A brace's chuck grips square tapered bit tangs between two equal loose jaws. Lengths run forward from the rim of the spindle's seat.

- Seat: 90 degree cone, 12 mm across at 0, below a 13 mm bore.
- Spindle slot: 10.2 mm wide, from 2 to 36.5. Its walls drive the jaws.
- Shell: an internal cone, 30 degrees to the axis, closes the jaws and pushes them back. When shut it narrows to 18 mm at 57.5. At assembly the shell's 21.6 mm bore passes over the closed pair.
- A loose 3 mm pin crosses both jaws at 12.5; the tang stops on it.
- A spring 4.6 mm across, 9 mm long when shut, parts the jaws at 7.5.
- Tangs: 5 mm at the tip, 9 to 10 mm at the base, 32 to 38 mm long. They must not pull out.
- Loads: 25 N m, 300 N push.
- 10,000 a year.

Tangs differ in taper, so the jaw must tilt to each one and still bear at both ends. Its tail is 8 mm across with a 45 degree end that slides on the seat. Its head has a rounded crest, 19.4 mm across the pair, which meets the shell's cone at any tilt. That size passes the 21.6 mm bore but not the 18 mm mouth.

The 90 degree V-groove takes a corner of the tang. It deepens from 1.7 mm at the pin to 4.8 mm at 45, then closes to 3.2 mm at 55. Tangs stop at 14, so their bases lie between 46 and 52, behind that narrowing lip, which holds them in.

Flanks 10 mm apart fit the slot. The pin has a 3.4 mm hole, loose enough for tilting, and the spring a pocket 4.5 mm deep.

The varying section suits drop forging in 42CrMo4. Groove, flanks, head and tail are then machined, and the jaw is hardened to 48 HRC.

CAD program (CadQuery, mm):

```python
"""Jaw. Z runs forward along the spindle's axis; the rim of the seat, the brief's 0, lies at SEAT_AT."""

import math
import cadquery as cq

SEAT_D = 12
SEAT_AT = 57.5
CONE = 30
JAW_TIP = 120
JAW_DOME = 1
JAW_GAP = 0.04
JAW_W, FLANK_TO, FLANK_R = 10, 97, 1
CREST_D, CREST_AT, CREST_R, JAW_CONE = 20, 113.5, 6, CONE + 3  # at any tilt the round crest bears on the shell
TAIL_D, TAIL_CONE, TAIL_TO, HEEL_D, HEEL_FROM, HEEL_TO, WAIST_D, WAIST_AT = 8, 2.5, 60.5, 15, 62.5, 67, 13.2, 94
TAIL_AT = SEAT_AT - (SEAT_D - TAIL_D) / 2
JAW_PIN_AT = 70
JAW_HOLE = 3.4
GROOVE = [(JAW_PIN_AT, 1.7), (102.5, 4.8), (112.5, 3.2), (JAW_TIP, 3.2)]
JAW_SPRING_AT, JAW_POCKET_D, JAW_POCKET_H = 65, 5, 4.5


def tan(degrees):
    return math.tan(math.radians(degrees))


def make_jaw_body(stock=0):
    """Both jaws as one solid of revolution, with stock on head and tail."""
    tail, heel, rim, end = TAIL_D / 2 + stock, HEEL_D / 2, JAW_TIP - JAW_DOME, TAIL_AT - TAIL_CONE - stock
    steps = (tail, end + TAIL_CONE), (tail, TAIL_TO - stock), (heel, HEEL_FROM - stock)
    back = (heel, HEEL_TO), (WAIST_D / 2, WAIST_AT), (CREST_D / 2 + stock, CREST_AT + stock)
    rim_r = CREST_D / 2 - (rim - CREST_AT) * tan(JAW_CONE) + 1.5 * stock
    profile = cq.Sketch().polygon(
        [(0, end), (tail - TAIL_CONE, end), *steps, *back, (rim_r, rim), (0, JAW_TIP + stock), (0, end)]
    )
    for radius, points in ((1.5, steps), (CREST_R, back)):
        for x, z in points:
            corner = cq.selectors.NearestToPointSelector((x, z, 0))
            profile = profile.reset().vertices(corner).fillet(radius)
    return cq.Workplane("XZ").placeSketch(profile.reset()).revolve(360, (0, 0, 0), (0, 1, 0))


half = cq.Workplane("YZ", origin=(JAW_GAP / 2, 0, 0)).rect(2 * CREST_D, 3 * JAW_TIP).extrude(CREST_D)

flanks = (
    cq.Workplane("YZ")
    .pushPoints([(JAW_W, FLANK_TO / 2), (-JAW_W, FLANK_TO / 2)])
    .rect(JAW_W, FLANK_TO)
    .extrude(CREST_D)
    .edges("|X")
    .fillet(FLANK_R)
)

groove = cq.Solid.makeLoft(
    [cq.Workplane("XY", origin=(0, 0, place)).polygon(4, 2 * depth).val() for place, depth in GROOVE],
    True,
)

pin_hole = cq.Workplane("YZ").center(0, JAW_PIN_AT).circle(JAW_HOLE / 2).extrude(CREST_D)
spring_pocket = cq.Workplane("YZ").center(0, JAW_SPRING_AT).circle(JAW_POCKET_D / 2).extrude(JAW_POCKET_H)

result = make_jaw_body().intersect(half).cut(flanks).cut(groove).cut(pin_hole).cut(spring_pocket)
```
